- Houses the piston and closing spring of an air-operated valve.
- Datum: the foot's lower face, on a steel bonnet 75 mm across.
- Bonnet spigot: 45.9 mm across, 5 mm high, to be sealed against 8.6 bar.
- Fixings on a 63.5 mm circle: six 1/4-28 screws at 30° and every 60°, heads 9.5 mm; two 10-32 screws at 60° and 240°.
- Piston: needs at least 1,500 mm² of area outside its 11.06 mm stem. Its O-ring slides 15 mm and is pushed in from below.
- Spring and stop bear on the roof's underside at +63.5 mm, with up to 1,350 N in all.
- Air above the piston must escape.
- Mass: 110 g at most.
- Indoor air, 150 °C bakes.
- 1,500 a year.

The mass limit decides the metal: about 34.5 cm³ weighs 93 g in aluminium 6061-T6 and over 270 g in steel. The cup is turned from bar, then coated with 20 µm of PTFE for the sliding ring.

A 46 mm bore gives 1,566 mm² outside the stem. The wall is 2.25 mm, so 8.6 bar makes 0.86 × 23 / 2.25 = 8.8 MPa. The outside, at 50.5 mm, stays 1.7 mm clear of the screw heads. The roof is 2.5 mm thick, with a 2 mm breather in its middle.

The foot is 3.8 mm thick, with clearance holes for all eight screws. Inside it a gland 48.2 mm across and 2.1 mm deep presses a 1.5 mm cord ring against the spigot, with 23% squeeze.

Above the gland the bore starts at 47 mm and narrows to 46 over 1 mm. That leads the piston's O-ring in without cutting it.

The model, in CadQuery:

```python
"""Cylinder."""

from math import cos, radians, sin
import cadquery as cq

EDGE = 0.3  # broken edges
LEAD_IN = 1  # where an O-ring slides on, in length and on the diameter
GLAND_LEAD = 0.4  # chamfer at the mouth of a gland that an O-ring is pushed into
FLANGE_D = 75
BOLT_R, BOLT_ANGLES, SCREW_ANGLES = 31.75, range(30, 360, 60), (60, 240)
BOLT_CLEAR = 6.8
SCREW_CLEAR = 5.2
CYLINDER_D, CYLINDER_H, FOOT_H, CORNER_R = 50.5, 66, 3.8, 0.8
BORE_D, ROOF, BREATHER_D, FOOT_GLAND_D, FOOT_GLAND_H = 46, 2.5, 2, 48.2, 2.1


def half_section(*corners):
    """The half section of a round piece, from corners given as (diameter, z)."""
    return cq.Workplane("XZ").polyline([(d / 2, z) for d, z in corners]).close()


def on_bolt_circle(angles):
    return [(BOLT_R * cos(radians(a)), BOLT_R * sin(radians(a))) for a in angles]


bore = half_section(
    (0, 0),
    (FOOT_GLAND_D + 2 * GLAND_LEAD, 0),
    (FOOT_GLAND_D, GLAND_LEAD),
    (FOOT_GLAND_D, FOOT_GLAND_H),
    (BORE_D + LEAD_IN, FOOT_GLAND_H),
    (BORE_D, FOOT_GLAND_H + LEAD_IN),
    (BORE_D, CYLINDER_H - ROOF),
    (0, CYLINDER_H - ROOF),
).revolve(360, (0, 0, 0), (0, 1, 0))

cylinder = (
    cq.Workplane("XY")
    .circle(FLANGE_D / 2)
    .extrude(FOOT_H)
    .union(cq.Workplane("XY").circle(CYLINDER_D / 2).extrude(CYLINDER_H))
    .edges(cq.selectors.RadiusNthSelector(0))
    .fillet(CORNER_R)
    .edges(cq.selectors.RadiusNthSelector(-1))
    .chamfer(EDGE)
    .cut(bore)
)

cylinder = cylinder.faces(">Z").workplane().hole(BREATHER_D)
cylinder = cylinder.faces(">Z").workplane().pushPoints(on_bolt_circle(BOLT_ANGLES)).hole(BOLT_CLEAR)
cylinder = cylinder.faces(">Z").workplane().pushPoints(on_bolt_circle(SCREW_ANGLES)).hole(SCREW_CLEAR)

result = cylinder
```
